The pressure filter of a motion platform is opened from above to change its element. This part closes it. 20 are needed a year.

Heights are from the shoulder at the foot of the bowl's upper thread:

- The bowl is 124 mm outside below the shoulder.
- Its outside thread, M120 x 2, runs from 4 to 30.
- Above that, a 113.94 mm spigot with an O-ring in it reaches to 50.
- The element's top stands at 51.5. It must be kept in its seat with no more than 0.5 mm of play.
- A test and bleed coupling, M10 x 1 with an 8 mm stud, belongs at the highest point, where air gathers.
- Pressure: 210 bar.
- A spanner must turn the part, from above.
- The parked table's frame begins at 310.

On the 114 mm seal 210 bar lifts with 214 kN, so the top has to be thick. The inner ceiling lies at 52 mm, 0.5 mm above the element, and the cap is 80 mm high there. The wall below is only 17 mm thick and can't clamp those 28 mm, so they are reckoned as a plate with a free rim: 1.24 x 21 x (57/28)² = 108 MPa. C45 bar of this size yields at about 275 MPa.

The cap is turned from C45 bar. Its body is 148 mm across, which leaves 14 mm of wall outside most of the M120 thread. The skirt at its foot is 140 mm, and the upper shoulder is rounded to 10 mm. The flank is round all the way, so it is turned whole, from 155 mm bar. A lug on one side would meet none of the needs above, and a lathe can't leave one: standing only 8 mm out, it would take 170 mm bar and a flank milled round it.

Inside, a relief groove ends the thread. Above it a chamfer leads the O-ring into the 114 mm bore.

On top is a boss, 18 mm high, with a milled hexagon of 36 mm for the spanner. The bleed coupling screws into its middle, and a 5 mm hole leads down to the ceiling, where the air collects.

The part in FreeCAD (millimetres):

```python
"""Filter cap."""

import math
import FreeCAD as App
import Part
from FreeCAD import Vector

Z = Vector(0, 0, 1)
LEAD = 0.8  # lead-in chamfer of bores, pins and spigots
DRILL_ANGLE = 140
LID_D = 148
LID_H = 80
LID_BOSS_D = 42
LID_BOSS_H = 18
LID_SHOULDER_R = 10
LID_SKIRT_D = 140
LID_SKIRT_H = 10
LID_THREAD, LID_THREAD_L, LID_LAND_D, LID_RELIEF, LID_ROOM, LID_AF = 120, 30, 114, 4, 52, 36


def tapped(at, way, thread, depth, pitch):
    """A tapped hole; a blind one is drilled three pitches deeper than its thread."""
    r = (thread - pitch) / 2
    drilled = depth + 3 * pitch
    bore = Part.makeCylinder(r, drilled, at, way)
    point = Part.makeCone(r, 0, r / math.tan(math.radians(DRILL_ANGLE / 2)), at + way * drilled, way)
    return [bore, Part.makeCylinder(thread / 2, depth, at, way), point]


def groove(d, root, z, width):
    """The corners of a groove, for a section that runs toward +z."""
    return [(d, z), (root, z), (root, z + width), (d, z + width)]


LID_STEP = LID_THREAD_L + 1 + LID_RELIEF
LID_SECTION = [(0, LID_H + LID_BOSS_H), (LID_BOSS_D - 4, LID_H + LID_BOSS_H), (LID_BOSS_D, LID_H + LID_BOSS_H - 2), (LID_BOSS_D, LID_H), (LID_D, LID_H),
               (LID_D, LID_SKIRT_H + (LID_D - LID_SKIRT_D) / 2), (LID_SKIRT_D, LID_SKIRT_H), (LID_SKIRT_D, 1), (LID_SKIRT_D - 2, 0),
               (LID_THREAD, 0), *groove(LID_THREAD, LID_THREAD + 0.5, LID_STEP - LID_RELIEF, LID_RELIEF)[:3], (LID_LAND_D + 2 * LEAD, LID_STEP), (LID_LAND_D, LID_STEP + 2), (LID_LAND_D, LID_ROOM), (0, LID_ROOM)]
LID_TOP = Z * (LID_H + LID_BOSS_H)
LID_HOLES = tapped(LID_TOP, -Z, 10, 10, 1) + [Part.makeCylinder(5 / 2, LID_H + LID_BOSS_H - LID_ROOM, LID_TOP, -Z)]


points = [Vector(d / 2, 0, z) for d, z in LID_SECTION]
section = Part.Face(Part.makePolygon(points + points[:1]))
cap = section.revolve(Vector(0, 0, 0), Z, 360)

shoulder = Vector(LID_D / 2, 0, LID_H)
cap = cap.makeFillet(LID_SHOULDER_R, [e for e in cap.Edges if all(v.Point.distanceToPoint(shoulder) < 1e-3 for v in e.Vertexes)])

# hexagon for a spanner
corner_r = LID_AF / 2 / math.cos(math.radians(30))
corners = [Vector(corner_r * math.cos(math.radians(a)), corner_r * math.sin(math.radians(a)), LID_H) for a in range(30, 391, 60)]
corners[-1] = corners[0]
hexagon = Part.Face(Part.makePolygon(corners)).extrude(Z * LID_BOSS_H)
cap = cap.cut(Part.makeCylinder(LID_BOSS_D, LID_BOSS_H, Z * LID_H).cut(hexagon)).removeSplitter()

for hole in LID_HOLES:
    cap = cap.cut(hole)

result = cap.removeSplitter()
Part.show(result)
```
